Swappable battery pack for a throwable robot: this part holds the cells. Millimetres from the robot's middle, z up from the floor.

- Seven cells, 20.4 across and 70.3 long, side by side, lengthwise in y, with welded links on their ends. Balancing leads must not chafe on the links.
- Bay in the belly: 158×85 at its roof, z 59, widening downward, one corner cut.
- The pack's socket at (10.3,−22), 5.2×10.2 and 12 long, is glued in flush with the roof; the hull's plug enters it from above. A protection board 4×36×15 goes inside.
- A screwed lid closes the pack at z 30.5: M3 at (±27,±46), (±62,±46). A cord in it seals against the rim of the case's wall. Its kerb stands inside the wall, up to z 33, and the cells lie on its foam pads at z 35.5.
- Two M4 thumb screws at (0,±53.5) hold it up against seats at z 51. They stay on the pack, each kept by a 7 mm clip. Finger wells beside them: 56 wide, 138 long, up to z 48.
- It must go in one way only.
- Landing: 740 N downward from the 0.65 kg pack.
- 150 a year.

Cradles, fences, slots and ears inside and out would need an expensive mould. At 150 a year the case is printed in PA12 powder, open underneath, with 2 mm walls.

Its outline is 157 × 84 mm with one corner cut by 6 mm to match the bay. The cells lie in one row with an 8 mm gap off centre at x 10.3, where the socket and the protection board stand. Fences 1 mm thick near both ends of the cells keep the leads off the links, with notches where leads pass.

An ear at each end, 20 mm wide and 10 mm thick, takes a thumb screw. Each carries 370 N on an arm of 8.5 mm from its thickened root, about 9 MPa. The screw's clip goes in through a side slot and rides in an 8 mm counterbore. Eight lugs hold brass inserts for the lid, and pads on the roof meet the bay at z 59.

The pack is sealed, and without a vent a failed cell can burst it: some litres of gas would press into about 0.1 litre of free room. So the roof has a 10 mm hole at (10.3, 26), over the gap between the cells. A self-adhesive membrane vent, 16 mm across and at most 0.3 mm thick, covers it from outside, on a seat sanded smooth and primed, and lifts off under pressure. The bay's roof lies 1 mm above the case, which leaves the gas a slit of 0.7 mm round the hole, 22 mm². A pad on each side of the vent keeps this slit open when the roof bulges. Whether it lets the gas out fast enough, a trial with a failing cell must still show.

The model, in CadQuery:

```python
"""Battery case. Open underneath."""

import math
import cadquery as cq

INSERT_HOLE, INSERT_DEEP, BOSS_D = 4, 6.5, 8  # heat-set insert M3 x 5 and its boss
BELLY = 31
BAY_Z = 59
BAY_PLAY = 0.5
EAR_Y = 53.5
EAR_Z = 51
GRIP_W = 56
GRIP_Z = 48
PLUG_X = 10.3
PLUG_Y = -22
PLUG_W = 5.2
PLUG_L = 10.2
PACK_W, PACK_L, PACK_WALL, PACK_R, PACK_KEY, PACK_TOP = 157, 84, 2, 4, 6, 58  # one corner is cut, so it goes in one way only
SKID_T = 2
SKID_LAND = 3
SKID_GAP = 0.5
CRUSH = 6
PACK_FLOOR = BELLY - SKID_GAP
SKID_Z = PACK_FLOOR - SKID_LAND
LID_SCREW_XS = (27, 62)
LID_SCREW_Y = 46
LID_LUG_H = 8.5
FENCE_FOOT = 34
EAR_W = 20
EAR_T = 10
EAR_HOLE = 5
EAR_ROOT = (30, 3)
CLIP_WELL_D = 8
CLIP_WELL_DEEP = 6.5
CLIP_SLOT_W, CLIP_SLOT_DEEP = 7.6, 1.5  # across each ear: the clip goes on from the side
CELLS = 7
CELL_D = 20.4
CELL_L = 70.3
CELL_PITCH = 20.6
CELL_GAP = 8
LINK_W = 8
CELL_Z = SKID_Z + SKID_T + CRUSH + CELL_D / 2
FENCE_Y, FENCE_T, FENCE_ENDS, CRADLE_Y, CRADLE_H = 36.5, 1, (54, 72), 12, 7  # a fence on each side keeps the leads off the links
PROTECTION = (4, 36, 15)
PROTECTION_AT = (PLUG_X, 12, 36.5)
PACK_VENT, PACK_VENT_HOLE = (PLUG_X, 26), 10  # lets out a failed cell's gas; a membrane vent 16 across, 0.3 thick, covers it from outside
PACK_VENT_PADS = [(PACK_VENT[0] + s * 13, PACK_VENT[1]) for s in (1, -1)]  # they keep the bay's roof off the vent
UP = (True, True, False)


def grid(size, at=(0, 0)):
    """The four corners of a hole pattern."""
    return [(at[0] + s * size[0] / 2, at[1] + t * size[1] / 2) for s in (1, -1) for t in (1, -1)]


def level(z):
    return cq.Workplane("XY", origin=(0, 0, z))


def pack_block(top, grow=0):
    x, y = PACK_W / 2 + grow, PACK_L / 2 + grow
    key = PACK_KEY + (2 - math.sqrt(2)) * grow
    return (
        level(PACK_FLOOR)
        .polyline([(-x, -y), (x - key, -y), (x, key - y), (x, y), (-x, y)])
        .close()
        .extrude(top - PACK_FLOOR)
        .edges("|Z")
        .fillet(PACK_R + grow)
    )


LID_SCREWS = [p for x in LID_SCREW_XS for p in grid((2 * x, 2 * LID_SCREW_Y))]
CELL_XS = [(k - CELLS // 2) * CELL_PITCH + math.copysign(CELL_GAP / 2, k - CELLS / 2) for k in range(CELLS)]
LINK_XS, BRIDGE = [(a + b) / 2 for a, b in zip(CELL_XS, CELL_XS[1:])], CELLS // 2  # on the cells' rear and front ends by turns; one spans the gap

roof = PACK_TOP - PACK_WALL
ears = [(0, EAR_Y), (0, -EAR_Y)]
case = (
    pack_block(PACK_TOP)
    .union(level(EAR_Z).slot2D(2 * EAR_Y + EAR_W, EAR_W, 90).extrude(-EAR_T))
    .union(level(PACK_FLOOR).box(EAR_ROOT[0], PACK_L + 2 * EAR_ROOT[1], GRIP_Z - BAY_PLAY - PACK_FLOOR, centered=UP))
)

# each thumb screw's clip rides in the counterbore
case = (
    case.copyWorkplane(level(EAR_Z))
    .pushPoints(ears)
    .cboreHole(EAR_HOLE, CLIP_WELL_D, CLIP_WELL_DEEP, EAR_T)
    .cut(level(EAR_Z).pushPoints(ears).box(EAR_W + 1, CLIP_SLOT_W, 2 * CLIP_SLOT_DEEP))
)

# pads against the bay's roof
pads = grid((PACK_W - 20, PACK_L - 16)) + grid((GRIP_W, PACK_L - 10)) + PACK_VENT_PADS
case = case.union(level(PACK_TOP).pushPoints(pads).circle(4).extrude(BAY_Z - PACK_TOP))

# lugs for the lid's screws
case = (
    case.union(
        level(PACK_FLOOR)
        .pushPoints([(x, y - math.copysign(BOSS_D / 4, y)) for x, y in LID_SCREWS])
        .slot2D(1.5 * BOSS_D, BOSS_D, 90)
        .extrude(LID_LUG_H)
    )
    .cut(level(PACK_FLOOR).pushPoints(LID_SCREWS).circle(INSERT_HOLE / 2).extrude(INSERT_DEEP + 0.5))
    .cut(pack_block(roof, -PACK_WALL))
)

for t in (1, -1):
    case = (
        case.union(
            cq.Workplane(origin=(0, t * CRADLE_Y, roof - CRADLE_H))
            .box(PACK_W - PACK_WALL, 8, CRADLE_H, centered=UP)
        )
        .union(
            cq.Workplane(origin=(t * (FENCE_ENDS[0] - FENCE_ENDS[1]) / 2, t * FENCE_Y, FENCE_FOOT))
            .box(sum(FENCE_ENDS), FENCE_T, roof - FENCE_FOOT, centered=UP)
        )
        .cut(  # the leads pass under the links here
            cq.Workplane(origin=(PLUG_X, t * FENCE_Y, PACK_FLOOR))
            .box(CELL_GAP + 8, FENCE_T, CELL_Z - LINK_W / 2 - 0.7 - PACK_FLOOR, centered=UP)
        )
    )

# for the balancing leads
case = case.cut(
    level(PACK_FLOOR)
    .pushPoints([(x, (-1) ** k * FENCE_Y) for k, x in enumerate(LINK_XS) if k != BRIDGE])
    .box(3, FENCE_T, CELL_Z - PACK_FLOOR, centered=UP)
)

plug = cq.Workplane(origin=(PLUG_X, PLUG_Y, roof - CRADLE_H))
case = (
    case.union(plug.box(CELL_GAP, PLUG_L + 4, CRADLE_H, centered=UP))
    .cut(plug.box(PLUG_W + 0.4, PLUG_L + 0.4, CRADLE_H + PACK_WALL, centered=UP, combine=False))
    .cut(cq.Workplane(origin=PROTECTION_AT).box(PROTECTION[0] + 0.4, *PROTECTION[1:], centered=UP))
    .cut(
        cq.Workplane("XZ", origin=(0, 0, CELL_Z))
        .pushPoints([(x, 0) for x in CELL_XS])
        .circle(CELL_D / 2 + 0.05)
        .extrude(CELL_L / 2, both=True)
    )
    .cut(level(roof - 1).moveTo(*PACK_VENT).circle(PACK_VENT_HOLE / 2).extrude(PACK_WALL + 2))
)

result = case
```
